The rear plug joins a soft air-driven body to the air unit behind it and stands on the rear foot. Datum: its collar's front face, on the axis; x runs rearward.

- Body, 22 mm across, ends at x = -1.05. Three air rooms between diameters 7 and 18.4, 2 mm webs, one down; 9.6 N at 50 kPa.
- Suction cup at x = 6.6, lip 18.65 below, its plane falling 3 degrees rearward; neck 13, shoulder 5.5 above the lip, stem 6 × 3.
- Air unit against x = 17.5. Its face has a 1.8 mm notch 45 degrees to each side of the top, open from 6.7 off the axis outward: wires pass through the right one, the retrieval cord through the left. Nipples 2.4 across, 3 long, at (right, up) ±6.3, 0 and 1.8, 6 for the rooms, and 0, -5.5 for the cup. Central boss 2.9, with a 2 mm tube running forward.
- Soft pod shell from x = 14, bonded on.
- Two wires and a stop cord come through the body's centre; anchor them. The wires leave at the upper right.
- A 0.8 mm retrieval cord at the upper left, 10 N.

50 yearly.

Four air lines must seal here without fittings. In silicone of 50 Shore A, 2 mm passages squeeze the 2.4 mm nipples by 0.2 mm on each side, so the air unit plugs in and pulls out.

Towards the body, three 4 mm spigots fill the air rooms with a 0.1 mm glue line; 9.6 N on about 350 mm² is 0.027 MPa. A 6 mm pocket filled with paste anchors cord and wires. Behind it a 4.4 mm duct clears the boss and tube, and a 1.8 mm groove in the end face leads the wires out.

The collar is 22 mm across and 14 long. It steps down to 19.6 mm for 3.5 mm, as a lap for the pod. A 13 mm column reaches down to the cup. The retrieval cord's knot is bedded in a hole 2 mm wide and 6 deep: 10 N on 38 mm² is 0.27 MPa.

Two mould halves form the outside; slides form spigots, passages and socket.

The model, in CadQuery:

```python
"""Rear plug."""

import math
import cadquery as cq

NOSE_X = 20  # rear face of the nose: origin of the front pieces
COLLAR_X = 75  # front face of the collar: origin of the rear pieces
FRONT_H, TILT = 15, 3
GLUE = 0.1  # bond line
BODY_D = 22
ROOT_D = 20.4
BORE_D = 18.4
RIB_PITCH = 2.3
RIBS = 23
GROOVE_W = 1
COLLAR_RIBS, COLLAR_ROOT_D = 5, 21.2  # the ribs run on, shallower, over the collar
BODY_L = RIBS * RIB_PITCH
NECK_L = (COLLAR_X - NOSE_X - BODY_L) / 2  # on each plug
WEBS, WEB_T = 3, 2  # one points down, so one chamber lies along the back and two along the belly
DUCT_D, DUCT_WALL = 5, 1
SPIGOT_L = 4
POTTING_D = 6
POTTING_L = 2.5
POTTING_R = 1.6
DAM_T, DAM_HOLE_D, DAM_SLOT_W = 1.5, 2.3, 1.3  # the pocket's floor, with a keyhole for foot tube and link wires
LEAD_IN = 0.4
CUP_NECK_D = 13
CUP_H = 5.5
STEM_D, STEM_L = 6, 3
FRONT_CUP_X, REAR_CUP_X = -8, 6.6
CUP_SPAN = COLLAR_X + REAR_CUP_X - NOSE_X - FRONT_CUP_X
REAR_FOOT = cq.Plane(
    origin=(REAR_CUP_X, 0, -FRONT_H - CUP_SPAN * math.tan(math.radians(TILT))),
    xDir=(math.cos(math.radians(TILT)), 0, -math.sin(math.radians(TILT))),
    normal=(math.sin(math.radians(TILT)), 0, math.cos(math.radians(TILT))),
)
COLLAR_L, LAP_L, LAP_D = 14, 3.5, 19.6
WAY_TURN, WAY_W, WAY_DEEP = 45, 1.8, 1.6  # degrees off the top at which link wires (right) and strop (left) leave the rear plug
ANCHOR_R, ANCHOR_D, ANCHOR_L = 7.2, 2, 6  # the hole in which the strop's knot is bedded
PLATE_X = COLLAR_L + LAP_L
PASSAGE_D = 2
FEED_DUCT_D = 4.4
NOZZLE_PITCH = 3.6
CHAMBER_PORTS, FOOT_PORTS = [(6.3, 0), (-6.3, 0), (NOZZLE_PITCH / 2, 6)], [(0, 0), (0, -5.5)]


def along_x(x0, x1, places, d):
    """Round bars, or the tools for holes, from x0 to x1."""
    return cq.Workplane("YZ", origin=(x0, 0, 0)).pushPoints(places).circle(d / 2).extrude(x1 - x0)


def flip(place):
    return (-place[0], place[1])


def chambers(length, gap=0):
    """The three air chambers between the webs, round the duct, with eased tips."""
    inner, outer = DUCT_D / 2 + DUCT_WALL + gap, BORE_D / 2 - gap

    def corner(r):
        turn = math.pi / WEBS - math.asin((WEB_T / 2 + gap) / r)
        return (r * math.sin(turn), r * math.cos(turn))

    room = (
        cq.Workplane("YZ")
        .moveTo(*flip(corner(inner)))
        .threePointArc((0, inner), corner(inner))
        .lineTo(*corner(outer))
        .threePointArc((0, outer), flip(corner(outer)))
        .close()
        .extrude(-length)
        .edges("|X")
        .fillet(0.8 - gap)
        .faces("<X")
        .edges()
        .chamfer(LEAD_IN)
    )
    rooms = room
    for k in range(1, WEBS):
        rooms = rooms.union(room.rotate((0, 0, 0), (1, 0, 0), k * 360 / WEBS))
    return rooms


def groove(x, root_d):
    """A closed groove round x, with round root and eased shoulders."""
    root, deep, w = root_d / 2, (BODY_D - root_d) / 2, GROOVE_W / 2
    flank = [(0.3, root + 0.3 * deep), (w, root + 0.75 * deep), (w + 0.5, root + deep + 0.1)]
    return (
        cq.Workplane("XZ")
        .spline([flip(p) for p in reversed(flank)] + [(0, root)] + flank)
        .lineTo(flank[-1][0], BODY_D)
        .lineTo(-flank[-1][0], BODY_D)
        .close()
        .revolve(360, (0, 0, 0), (1, 0, 0))
        .translate((x, 0, 0))
    )


def spigots():
    """The neck and the three spigots with which the plug enters the body."""
    neck = cq.Workplane("YZ").circle(ROOT_D / 2).extrude(-NECK_L)
    return neck.union(chambers(NECK_L + SPIGOT_L, GLUE))


def potting_pocket():
    """In the plug's inner face, with the keyhole through its floor."""
    floor = POTTING_L - NECK_L
    keyhole = cq.Workplane("YZ", origin=(floor, 0, 0))
    return (
        along_x(-NECK_L - 1, floor, [(0, 0)], POTTING_D)
        .union(keyhole.circle(DAM_HOLE_D / 2).extrude(DAM_T + 0.2))
        .union(
            keyhole.center(0, POTTING_R / 2)
            .slot2D(POTTING_R + DAM_SLOT_W, DAM_SLOT_W, 90)
            .extrude(DAM_T + 0.2)
        )
    )


def upright(foot, z0, z1, d):
    """A bar that stands square on a lip's plane."""
    return cq.Workplane(foot).workplane(offset=z0).circle(d / 2).extrude(z1 - z0)


def cored(foot, length, d):
    """A bar up from a cup's seat. It is square to the body's axis, as the mould's slide runs."""
    seat = foot.toWorldCoords((0, 0, CUP_H))
    return cq.Workplane("XY", origin=seat.toTuple()).circle(d / 2).extrude(length)


def rear_plug_blank():
    collar = along_x(0, COLLAR_L, [(0, 0)], BODY_D)
    for k in range(COLLAR_RIBS):
        collar = collar.cut(groove((k + 0.5) * RIB_PITCH, COLLAR_ROOT_D))
    lap = along_x(COLLAR_L, PLATE_X, [(0, 0)], LAP_D).faces(">X").edges().chamfer(LEAD_IN)
    return (
        collar.union(lap)
        .union(upright(REAR_FOOT, CUP_H, CUP_H + 7, CUP_NECK_D))
        .union(spigots())
    )


def rear_passages():
    """The chambers' feeds, the duct, the rear foot's line, the link wires' groove and the strop's anchor hole."""
    end, floor, rim = PLATE_X + 1, PLATE_X - WAY_DEEP, LAP_D / 2 - 1
    turn = math.radians(WAY_TURN)
    anchor = (-ANCHOR_R * math.sin(turn), ANCHOR_R * math.cos(turn))
    wire_way = (
        cq.Workplane("XY", origin=(floor, 0, 0))
        .box(end - floor, WAY_W, rim, centered=(False, True, False))
        .rotate((0, 0, 0), (1, 0, 0), -WAY_TURN)
    )
    return (
        along_x(-NECK_L - SPIGOT_L - 1, end, CHAMBER_PORTS, PASSAGE_D)
        .union(along_x(POTTING_L + DAM_T - NECK_L, end, [(0, 0)], FEED_DUCT_D))
        .union(along_x(REAR_CUP_X + 0.5, end, [FOOT_PORTS[1]], PASSAGE_D))
        .union(wire_way)
        .union(along_x(PLATE_X - ANCHOR_L, end, [anchor], ANCHOR_D))
    )


def rear_foot_core():
    socket = upright(REAR_FOOT, CUP_H - 1, CUP_H + STEM_L, STEM_D + 2 * GLUE)
    return socket.union(
        cored(REAR_FOOT, FOOT_PORTS[1][1] + 1.4 - REAR_FOOT.origin.z - CUP_H, PASSAGE_D + 0.4)
    )


result = (
    rear_plug_blank()
    .cut(rear_passages())
    .cut(rear_foot_core())
    .cut(potting_pocket())
)
```
